- An idler that runs on the flat back of a car's accessory belt, to route it.
- Belt: 21.4 mm wide. Pulley diameter: 90 mm, fixed by the belt's route. Other pulleys guide the belt sideways.
- Bearing: 6203, with an outer ring 40 mm in diameter and 12 mm wide, centred on the belt's middle plane (the datum). The outer ring turns with the pulley.
- A fixed disc of 36 mm diameter stands 6.8 to 8 mm ahead of the plane, and a fixed boss of 25 mm behind the bearing.
- Load 800 N, speed up to 10,000 rpm.
- 100,000 a year, at low cost.
- Engine bay: -30 to 110 °C, stones and spray.

The belt's back needs a true cylinder: any taper would steer it sideways. I mould the pulley in PA6-GF30 round its bearing, with two slides forming the belt face, so the face needs no draft.

- The face is 28 mm wide, 6.6 more than the belt, with rounded edges and no flanges.
- The rim is only 3.1 mm thick, so it needs close support. There are 21 ribs on each side of a 2.6 mm web, and they meet the rim every 12.5 mm.
- At full speed the rim runs at 47 m/s, and its hoop stress is about 3 MPa.
- The hub wraps the outer ring and laps both its faces down to 18.9 mm radius. This holds the bearing and leaves 0.9 mm round the fixed disc.
- Three gate posts stand evenly round the hub on the rear. Three short pips inside the rim complete the shape.

The part in CadQuery (millimetres):

```python
"""Smooth pulley."""

from math import radians, tan
import cadquery as cq

DRAFT = 1.5
BEARING_D = 40
BEARING_W = 12
PULLEY_W, WEB_T, LIP_R = 28, 2.6, 18.9
SMOOTH_R, SMOOTH_RIM_R, SMOOTH_HUB_R, SMOOTH_HUB_W = 45, 41.9, 22.6, 17
SMOOTH_RIBS, SMOOTH_RIB, PIPS, PIP, PIP_LENGTH = 21, (7.3, 13, 1.5), 3, (11, 11, 1.9), 2.6
EDGE_ROUND = 0.7
GATES, GATE_R, GATE_D = 3, 26, 3  # posts on the rear ribs, which the melt enters by


def lean(height, angle=DRAFT):
    return height * tan(radians(angle))


def turned(points):
    """A half section through (r, z) points, revolved about Z."""
    return cq.Workplane("XZ").polyline(points).close().revolve(360, (0, 0, 0), (0, 1, 0))


def pulley_hub(radius, width):
    """Section points from the web over the hub, whose lip laps the bearing's outer ring."""
    return [(radius + lean(width / 2, 1), WEB_T / 2), (radius, width / 2), (LIP_R, width / 2), (LIP_R - 0.1, BEARING_W / 2), (BEARING_D / 2, BEARING_W / 2)]


def rib(inner, outer, low, high, root):
    """A drafted rib on both sides of the web, blended into the rim."""
    w, nose = root / 2, 0.45 * root
    above = (
        cq.Workplane(cq.Plane(origin=(inner, 0, low), normal=(low - high, 0, outer - inner)))
        .rect(100, 100)
        .extrude(50)
    )
    return (
        cq.Workplane("XY")
        .moveTo(inner - 1 + nose, -w)
        .lineTo(outer - 1.2, -w)
        .tangentArcPoint((1, -1))
        .lineTo(outer - 0.2, -w - 1.2)
        .lineTo(outer + 0.8, -w - 1.2)
        .lineTo(outer + 0.8, w + 1.2)
        .lineTo(outer - 0.2, w + 1.2)
        .lineTo(outer - 0.2, w + 1)
        .tangentArcPoint((-1, -1))
        .lineTo(inner - 1 + nose, w)
        .tangentArcPoint((-nose, -nose))
        .lineTo(inner - 1, -w + nose)
        .tangentArcPoint((nose, -nose))
        .close()
        .extrude(high + 1, taper=0.75)
        .cut(above)
        .mirror("XY", union=True)
    )


def gate_post():
    """Stands on a rear rib, near the hub."""
    return turned([(0, 0), (GATE_D / 2 + lean(PULLEY_W / 2, 1), 0), (GATE_D / 2, -PULLEY_W / 2), (0, -PULLEY_W / 2)])


def around(part, radius, count, start=0):
    """Copies of a part, evenly spaced about Z."""
    return cq.Workplane("XY").polarArray(radius, start, 360, count).eachpoint(lambda loc: part.val().moved(loc))


half = PULLEY_W / 2
side = [(SMOOTH_R, half), (SMOOTH_RIM_R, half), (SMOOTH_RIM_R - lean(half, 1), WEB_T / 2), *pulley_hub(SMOOTH_HUB_R, SMOOTH_HUB_W)]
rounded = [side[k][0] for k in (0, 2, 3, 4)]  # radii of the rounded edges
spoke, pip = rib(SMOOTH_HUB_R, SMOOTH_RIM_R, *SMOOTH_RIB), rib(SMOOTH_RIM_R - PIP_LENGTH, SMOOTH_RIM_R, *PIP)
pulley = (
    turned(side + [(r, -z) for r, z in reversed(side)])
    .edges("%CIRCLE")
    .filter(lambda e: any(abs(e.radius() - r) < 0.01 for r in rounded))
    .fillet(EDGE_ROUND)
    .union(around(spoke, 0, SMOOTH_RIBS))
    .union(around(pip, 0, PIPS, 180))
    .union(around(gate_post(), GATE_R, GATES))
)

result = pulley
```
